- Holds down the top bearings of a lift's ball screw and carries the brake and drive above them.
- Datum: the face the bearings stand on; heights go up the screw's axis.
- Bearings: three, 52 mm outside, from 0 to 45. Their seat has its top face at 3, with four M6 threads on a 68 mm circle at 45, 135, 225 and 315 degrees.
- A lock nut, 44 mm across, turns with the screw from 48 upwards.
- Brake: 80 mm across, stands at 58; four M4 screws on a 72 mm circle at 20, 110, 200 and 290 degrees; 22 N m.
- Drive housing: 90 mm outside, 82 mm bore, lower rim at 40. Three M5 screws point inward at height 49, at -90, 0 and 90 degrees. It must run true to the screw, carries about 8 kg and reacts up to 41 N m.
- Indoors; 150 a year.

Nearly every interface is round and must share one axis, so the cap is turned from S355 bar. At 150 a year that needs no tooling. It is blackened, which keeps the fits.

The lower bore is 52 mm and ends in a shoulder at height 45, which holds the top bearing by its outer ring. Above it the bore narrows to 45 mm and clears the lock nut by 0.5 mm all round.

The cap's underside lies at 4.5, which is 1.5 mm clear of the seat, so that the M6 screws press the shoulder onto the bearings and the cap never lands on the seat. An underside at 3 would meet the seat just as the shoulder meets the top bearing at 45. Each bearing may be 0.12 mm narrow, or 0.25 mm if it is made for a matched set, so the three could be left with 0.36 or even 0.75 mm of play. Plain turning tolerances on the two depths can take another 0.4 mm, and 0.35 mm of the gap is still left. The shoulder needs no shims. But the cap's top sinks with narrow bearings, by up to 0.75 mm, while the brake's disc keeps its height on the screw. Shims under the brake bring it back to 58, so that its air gap is right.

The drive's 41 N m and the brake's 22 N m pass through the shoulder by friction, and add up to 63 N m when both stop the screw at once. At a coefficient of 0.1 and a mean radius of 24 mm that asks for 26 kN, or 6.6 kN from each M6 screw, about three quarters of what 10 N m gives it. The screws are tightened crosswise, so that the cap goes down square.

Outside, the 90 mm body ends at height 40 as a seat for the drive housing. A spigot of 81.95 mm rises from there to 58 and centres it. Three radial M5 threads in the spigot hold the housing.

The M6 heads would foul the brake, so they sink into 11 mm counterbores, 22 mm deep. These leave about 1.5 mm of wall to the spigot's outside. Four M4 threads, 10 mm deep, take the brake on the flat top.

The part in build123d (millimetres):

```python
"""Bearing cap. Drawn at its height in the lift: the brief's datum lies at z = 1520 (SEAT_Z)."""

import math
from build123d import *

BRACKET_Z = 1500
BRACKET_T = 20
SCREW_X = 137
SEAT_Z = BRACKET_Z + BRACKET_T  # the screw hangs in its bearings from here
THRUST_BEARINGS = 3
SEAT_PILOT = 3
CAP_GAP = 1.5  # between seat and cap, so that the cap presses on the bearings only, however narrow they are
LOCK_NUT_D = 44
CAP_PITCH, CAP_H, CAP_SEAT, CAP_SHOULDER = 68, 58, 36, 40
SCREW_BRAKE_H = 32
SCREW_BRAKE_PITCH = 72
SCREW_BRAKE_ANGLES = (20, 110, 200, 290)
BELL_D = 90
BELL_BORE = 82
BRAKE_Z = SEAT_Z + CAP_H
BELL_Z = SEAT_Z + CAP_SHOULDER
PITCH = {3: 0.5, 4: 0.7, 5: 0.8, 6: 1, 8: 1.25, 12: 1, 16: 2}
FREE = {3: 3.4, 4: 4.5, 5: 5.5, 6: 6.6, 8: 9, 16: 18.5}  # clearance holes, ISO 273
CAP_HEAD = {3: 5.5, 4: 7, 5: 8.5, 6: 10, 8: 13}
BEARINGS = {"696": (6, 15, 5), "6002": (15, 32, 9), "6203": (17, 40, 12), "2205": (25, 52, 18), "7205": (25, 52, 15)}
X, Y, Z = Vector(1, 0, 0), Vector(0, 1, 0), Vector(0, 0, 1)
CORNERS = (45, 135, 225, 315)
CUT = Mode.SUBTRACT
HIGH = (Align.CENTER, Align.CENTER, Align.MAX)


def at(point, axis=Z, across=None):
    """A place whose z looks along axis: out of a face, or from a screw's shank to its head."""
    axis = Vector(axis)
    return Location(Plane(Vector(point), across or (X if abs(axis.X) < 1e-6 else Y if abs(axis.Y) < 1e-6 else Z), axis))


def axis_of(place):
    return Plane(place).z_dir


def ring_of(pitch, angles):
    return [(pitch / 2 * math.cos(math.radians(a)), pitch / 2 * math.sin(math.radians(a))) for a in angles]


def outline(*corners):
    """A sketch through corners (u, v) or (u, v, radius)."""
    with BuildSketch() as sketch:
        Polygon(*[c[:2] for c in corners], align=None)
        for radius in {c[2] for c in corners if len(c) > 2}:
            spots = [Vector(c[:2]) for c in corners if c[2:] == (radius,)]
            fillet([v for v in sketch.vertices() if any((Vector(v) - s).length < 1e-4 for s in spots)], radius)
    return sketch.sketch


def spin(*corners, mode=Mode.ADD, place=Location()):
    """Revolves the half section (radius, z) about z."""
    revolve(outline(*corners).moved(place * Plane.XZ.location), Axis(place.position, axis_of(place)), mode=mode)


def drill(places, diameter, depth, start=0):
    with Locations(*[p * Pos(0, 0, -start) for p in places]):
        Cylinder(diameter / 2, depth, align=HIGH, mode=CUT)


def drill_point(diameter):
    return diameter / 2 / math.tan(math.radians(59))


def blind(places, diameter, depth, start=0):
    """A hole that ends in the point of a 118 degree drill."""
    drill(places, diameter, depth, start)
    with Locations(*[p * Pos(0, 0, -start - depth) for p in places]):
        Cone(0, diameter / 2, drill_point(diameter), align=HIGH, mode=CUT)


def core_of(thread):
    return round(thread - PITCH[thread] + 0.01, 1)


def tap(places, thread, depth, start=0):
    """A blind thread, and its core hole two pitches deeper."""
    blind(places, core_of(thread), depth + 2 * PITCH[thread], start)
    drill(places, thread, depth, start)


CAP_SCREWS = [at((SCREW_X + x, y, SEAT_Z + CAP_SEAT)) for x, y in ring_of(CAP_PITCH, CORNERS)]
SCREW_BRAKE_SCREWS = [at((SCREW_X + x, y, BRAKE_Z + SCREW_BRAKE_H)) for x, y in ring_of(SCREW_BRAKE_PITCH, SCREW_BRAKE_ANGLES)]
BELL_SCREWS = [at((SCREW_X + x, y, (BELL_Z + BRAKE_Z) / 2), (x, y, 0), Z) for x, y in ring_of(BELL_D, (-90, 0, 90))]
SEAT_TOP = SEAT_Z + SEAT_PILOT
CAP_UNDER = SEAT_TOP + CAP_GAP


def on_screw(places):
    """As a piece has them that is drawn about the screw's axis."""
    return [Pos(-SCREW_X, 0, 0) * p for p in places]


def bearing_cap_outline():
    """Its spigot is turned true to the bearings' bore, and centres the drive housing."""
    _, seat, width = BEARINGS["7205"]
    spigot, bore, shoulder = (BELL_BORE - 0.05) / 2, (LOCK_NUT_D + 1) / 2, SEAT_Z + THRUST_BEARINGS * width
    return [(seat / 2 + 0.5, CAP_UNDER), (BELL_D / 2, CAP_UNDER), (BELL_D / 2, BELL_Z), (spigot, BELL_Z), (spigot, BRAKE_Z - 0.5), (spigot - 0.5, BRAKE_Z), (bore, BRAKE_Z), (bore, shoulder),
            (seat / 2, shoulder), (seat / 2, CAP_UNDER + 0.5)]


with BuildPart() as cap:
    spin(*bearing_cap_outline())
    drill(on_screw(CAP_SCREWS), FREE[6], CAP_SEAT)
    drill(on_screw(CAP_SCREWS), CAP_HEAD[6] + 1, CAP_H - CAP_SEAT, CAP_SEAT - CAP_H)
    tap(on_screw(SCREW_BRAKE_SCREWS), 4, 10, SCREW_BRAKE_H)
    tap(on_screw(BELL_SCREWS), 5, 10, (BELL_D - BELL_BORE) / 2)

result = cap.part
```
